One cross rod sets the angle of a starting block's footplate. It slides in the footplate's carrier and drops into notches in the pedal's cheeks.

From the pedal's middle, the same on both sides:
- carrier web: outer face at 53 mm, slot 8.4 mm wide;
- cheek: from 59.5 to 63.5 mm, notch 8.8 mm wide;
- rail wall on one side: 67 mm;
- the footplate can shift 0.5 mm sideways.

The rod is kept in the carrier by bought DIN 6799 clips of size 7, 0.9 mm thick, with about 1 mm of end play. It carries 1.6 kN from webs to cheeks, half on each side, and must still bear on at least 3 mm of each cheek when shifted. Fingers pull it, and it may roll. Expect rain and grit. Yearly need: 4,000.

Slot and notch call for an 8 mm rod. Its length of 130 mm puts each end at 65 mm, so with 1 mm of end play and 0.5 mm of footplate shift it still bears on more than 3 mm of the cheek, and centred it stays 2 mm short of the rail.

The weakest section is the clip groove, 7 mm in diameter, starting 54 mm from the middle. The cheek's load acts 7.5 mm further out: 0.8 kN x 7.5 mm / 33.7 mm³ = 178 MPa. Strength alone would not need a hard steel, but the rod bears on the narrow edges of sheet metal and rolls there in grit. So it is 42CrMo4, quenched and tempered to 35 HRC and zinc plated.

Both ends are alike, so one turning program serves them: face, 0.5 mm chamfer and a 0.95 mm wide groove.

The part in FreeCAD (millimetres):

```python
"""Locking rod."""

import FreeCAD as App
import Part
from FreeCAD import Vector

CHAMFER = 0.5
PEDAL_W = 127
CARRIER_W = 106
ROD_D = 8
ROD_L = PEDAL_W + 3
GROOVE_D = 7
GROOVE_W = 0.95
GROOVE_Y = CARRIER_W / 2 + 1

rod = Part.makeCylinder(ROD_D / 2, ROD_L, Vector(0, 0, -ROD_L / 2))
rod = rod.makeChamfer(CHAMFER, [e for e in rod.Edges if isinstance(e.Curve, Part.Circle)])

grooves = []
for end in (-1, 1):
    base = Vector(0, 0, end * (GROOVE_Y + GROOVE_W / 2) - GROOVE_W / 2)
    outer = Part.makeCylinder(ROD_D, GROOVE_W, base)
    inner = Part.makeCylinder(GROOVE_D / 2, GROOVE_W, base)
    grooves.append(outer.cut(inner))

result = rod.cut(grooves)
Part.show(result)
```
